Each desk has six drawer pulls, so we need 900 of these swinging handles a year. The handle hangs between two ball-headed posts 64 mm apart. Their facing holes are 4.8 mm in diameter and 6 mm deep, and start 27.5 mm either side of the middle. The hole axis is 7.5 mm above a brass backplate. Two fingers have to get behind the handle and pull with up to 50 N; let go, it should drop by its own weight. It is handled every day, and the posts can be slipped over its ends before they are fixed.

Brass wire, bent and tumbled, gives a smooth handle with no joint and matches the backplate. At 4.5 mm it turns freely in the 4.8 mm holes.

The loop is 42 mm wide between wire centres and hangs 24 mm below the pivots, which leaves 37.5 mm inside for two fingers. The ends turn outward and reach 33.2 mm from the middle, so each has 0.3 mm of end play in its hole. The upper bends have a 7 mm centreline radius and the lower ones 10 mm. Even the tighter one is 4.75 mm inside, more than the wire's diameter, so it bends without cracking. With 50 N at the middle of the bar and half at each post, the moment is 25 × 27.5 = 690 N mm, or about 77 MPa. That is low enough for the handle to keep its shape.

The part in CadQuery (millimetres):

```python
"""Bail."""

import cadquery as cq

POST_PITCH = 64
POST_BALL = 4.5
BAIL_D, BAIL_HOLE, BAIL_W, BAIL_DROP, BAIL_RADII = 4.5, (4.8, 6), 42, 24, (7, 10)

end, side = POST_PITCH / 2 - POST_BALL + BAIL_HOLE[1] - 0.3, BAIL_W / 2
r_top, r_bottom = BAIL_RADII

path = (
    cq.Workplane("XY")
    .moveTo(-end, 0)
    .lineTo(-side - r_top, 0)
    .tangentArcPoint((-side, -r_top), relative=False)
    .lineTo(-side, -BAIL_DROP + r_bottom)
    .tangentArcPoint((-side + r_bottom, -BAIL_DROP), relative=False)
    .lineTo(side - r_bottom, -BAIL_DROP)
    .tangentArcPoint((side, -BAIL_DROP + r_bottom), relative=False)
    .lineTo(side, -r_top)
    .tangentArcPoint((side + r_top, 0), relative=False)
    .lineTo(end, 0)
    .wire()
)

result = cq.Workplane("YZ", origin=(-end, 0, 0)).circle(BAIL_D / 2).sweep(path)
```
